The fingers of a small robot gripper slide towards each other on a straight rail across the hand. Datum: the rail's middle, where it crosses the tool axis.

Two carriages run on it, each with a square way of 10.4 mm. Their middles travel from 15 to 37 mm either side of the datum. They are printed plastic with a little grease, and must keep sliding freely for years of classroom use.

The hand holds the rail from behind by two posts, 45.5 mm to each side. Each post butts against the rail's back face and ends in an M3 stud 8 mm long.

If the gripper motor stalls on a wide part, each carriage twists the rail with about 5.3 N m in the plane of rail and tool. We need 200 rails a year.

A 10 mm square bar leaves the carriages 0.2 mm of play a side. I take 10 x 10 T-slot profile in 6063: it comes straight and to size, and weighs about half as much as solid bar. Its section modulus is about 100 mm³, so the twist gives 5,300 / 100 = 53 MPa, well below yield.

The work is one saw cut at 100 mm, which leaves 4.5 mm beyond each post's axis, and two M3 holes tapped right across. The slot's mouth is 3.1 wide, so a stud passes it and grips only in the middle web, 4.6 mm thick and crossed by the 2 mm core. An 8 mm stud reaches through all of it.

Plastic wears on bare aluminium, and the aluminium wears too. The rail is therefore hard anodised, 25 µm, with the threads masked.

The part in CadQuery (millimetres):

```python
"""Rail."""

import math
import cadquery as cq

RAIL, RAIL_L, RAIL_SLOT, RAIL_LIP, RAIL_ROOM, RAIL_DEEP, RAIL_WEB, RAIL_CORE = 10, 100, 3.1, 1, 5.7, 2.7, 1, 2  # 10 x 10, slot 3
POST_Y = 45.5


def both_sides(points):
    """An outline that is symmetric about x, from its upper side."""
    return [(x, -y) for x, y in points] + points[::-1]


def slotted_bar(size, length, slot, lip, room, deep, web, core, corner):
    """A square profile with a T-slot in each face; the slots' sloping sides leave four diagonal webs."""
    half, slant = size / 2, web / math.sqrt(2)
    side = [(half - deep, half - deep - slant), (room / 2 + slant, room / 2), (half - lip, room / 2), (half - lip, slot / 2)]
    side += [(half + 1, slot / 2)]
    bar = cq.Workplane("XY").box(size, size, length).edges("|Z").fillet(corner)
    bar = bar.cut(cq.Workplane("XY").circle(core / 2).extrude(length / 2, both=True))
    groove = cq.Workplane("XY").polyline(both_sides(side)).close().extrude(length / 2, both=True)
    for angle in (0, 90, 180, 270):
        bar = bar.cut(groove.rotate((0, 0, 0), (0, 0, 1), angle))
    return bar


rail = slotted_bar(RAIL, RAIL_L, RAIL_SLOT, RAIL_LIP, RAIL_ROOM, RAIL_DEEP, RAIL_WEB, RAIL_CORE, 0.5)
rail = rail.cut(
    cq.Workplane("YZ")
    .pushPoints([(0, s * POST_Y) for s in (-1, 1)])
    .circle(3 / 2)  # M3 for the posts
    .extrude(RAIL / 2, both=True)
)

result = rail
```
